In a benchtop machine that moves microplates over a sound beam, the lower plate stage stands on five of these supports, 200 a year. Each one holds the underside of an 8 mm stage plate 90 mm above the top of a 12 mm base plate, and both plates have a 5.5 mm hole on the support's axis, reached from outside. The stage plate has no earth lead of its own, so its earth bond to the base runs through the supports and their screws. The stage weighs about 6 kg with all it carries, so each support takes about 12 N on average, and an accelerating slide adds 20 N sideways over the five. The stage must return to a taught position within 0.1 mm, indoors at 15 to 30 °C, with an occasional splash of water.

Weight hardly matters here: 12 N on a 16 mm bar is 12 / 201 = 0.06 N/mm². Sway matters more, because the plate must come back within 0.1 mm. Taken as a plain cantilever, a 16 mm aluminium bar 90 mm long has a stiffness of 3 x 69,000 x 3217 / 90³ = 913 N/mm, so 20 N moves five of them by 20 / (5 x 913) = 0.004 mm.

The pillar is turned from 6061 bar, because both end faces can then be cut square to the axis and to one length. Unequal lengths would tilt or bend the stage plate. Each end has an M5 thread 12 mm deep. A 20 mm screw through the base and a 16 mm screw through the stage plate both enter by 8 mm, so neither reaches the bottom. Chamfers of 0.5 mm keep burrs off the seats and leave them 15 mm across. Anodising protects the bar from splashes, but it also insulates, so the end faces and threads are masked and stay bare for the earth bond.

The model, in OpenSCAD:

```openscad
// Stage pillar.

$fn = 96;

eps = 0.01;

M5 = [5, 0.8];  // diameter, pitch
FLOOR = 50;
BED_T = 12;
CARRIAGE_TOP = 21;
AXIS_H = BED_T + CARRIAGE_TOP;
FRAME_T = 10;
SOURCE = [-167, -13, 224];
PLATE_T = 8;
STAGE_TOP = SOURCE[2] - FRAME_T - 2 * AXIS_H;
STAGE_PILLAR = [16, STAGE_TOP - PLATE_T - FLOOR];  // diameter, length
PILLAR_THREAD = 12;


module hole(d, depth) {
    translate([0, 0, -eps])
        cylinder(d = d, h = depth + eps);
}

// A blind thread, drilled three pitches deeper.
module tapped(thread, depth) {
    size = thread[0];
    pitch = thread[1];
    hole(size, depth);
    hole(size - pitch, depth + 3 * pitch);
}

// Revolves [diameter, z] points about z.
module turned(profile) {
    rotate_extrude()
        polygon([for (p = profile) [p[0] / 2, p[1]]]);
}

module pillar(d, length) {
    difference() {
        turned([[0, 0], [d - 1, 0], [d, 0.5], [d, length - 0.5], [d - 1, length], [0, length]]);
        tapped(M5, PILLAR_THREAD);
        translate([0, 0, length])
            mirror([0, 0, 1])
                tapped(M5, PILLAR_THREAD);
    }
}

pillar(STAGE_PILLAR[0], STAGE_PILLAR[1]);
```
